Stacked 300 to a motor over 150 mm, these sheets form the core that carries a servo rotor's magnets and their flux, at 72 N m and up to 5,000 rpm. They press onto a 42.05 mm shaft seat with one groove 6.1 mm wide, whose floor lies 18.2 mm from the axis. Outside they carry eight arched magnets a row, each 40 mm wide and glued at a radius of 55.03 mm, which must be placed within 0.1 mm. The core may have no more than 0.012 kg m² of inertia, and its two halves must stand 7.5° apart to cancel the pull of the slots; 450,000 sheets a year.

At 450,000 a year, stamping 0.5 mm electrical steel is the clear choice, and one stroke cuts bore, windows and rim true to each other.

A plain 110 mm disc would give a core of 0.016 kg m². Eight windows between radii 26 and 46 bring it to about 0.010. They leave 9 mm of iron behind the magnets for the flux and eight 5 mm spokes, which stand between the poles.

A pip 2.1 mm wide and 0.8 high stands in each gap of about 2.3 mm between magnets, so no gluing jig has to space them.

The tab keys the sheet to the shaft; if the press fit held nothing, it would bear at about 18 MPa. It stands 3.75° off a magnet's middle. Turned over, the same sheet puts its magnets 3.75° to the other side, and one die makes both halves.

CAD program (build123d, mm):

```python
"""Rotor sheet. A pip and a spoke stand between each two poles."""

from build123d import *

SHEET_T = 0.5
CORE_D = 110
CORE_BORE = 42
PACK_STEP = 7.5
TAB_W = 6
TAB_H = 2.5
TAB_R = 1
POLES, WINDOW_FROM, WINDOW_TO, WINDOW_R, SPOKE_W = 8, 26, 46, 2.5, 5
PIP_W, PIP_H = 2.1, 0.8  # a pip on each side places every magnet within 0.1

between = (PACK_STEP + 360 / POLES) / 2
with BuildSketch() as windows:
    Circle(WINDOW_TO)
    Circle(WINDOW_FROM, mode=Mode.SUBTRACT)
    with PolarLocations(WINDOW_TO, POLES, between):
        Rectangle(WINDOW_TO, SPOKE_W, mode=Mode.SUBTRACT)
    fillet(windows.vertices(), WINDOW_R)
with BuildPart() as sheet:
    with BuildSketch():
        Circle(CORE_D / 2)
        with PolarLocations(CORE_D / 2, POLES, between):
            RectangleRounded(2 * PIP_H, PIP_W, SHEET_T / 2)
        Circle(CORE_BORE / 2, mode=Mode.SUBTRACT)
        with Locations(*[(side * (TAB_W / 2 + TAB_R), CORE_BORE / 2 - TAB_R / 2) for side in (1, -1)]):
            Circle(TAB_R, mode=Mode.SUBTRACT)  # relief at the tab's roots
        with Locations((0, CORE_BORE / 2)):
            RectangleRounded(TAB_W, 2 * TAB_H, TAB_R)
        add(windows.sketch, mode=Mode.SUBTRACT)
    extrude(amount=SHEET_T)

result = sheet.part
```
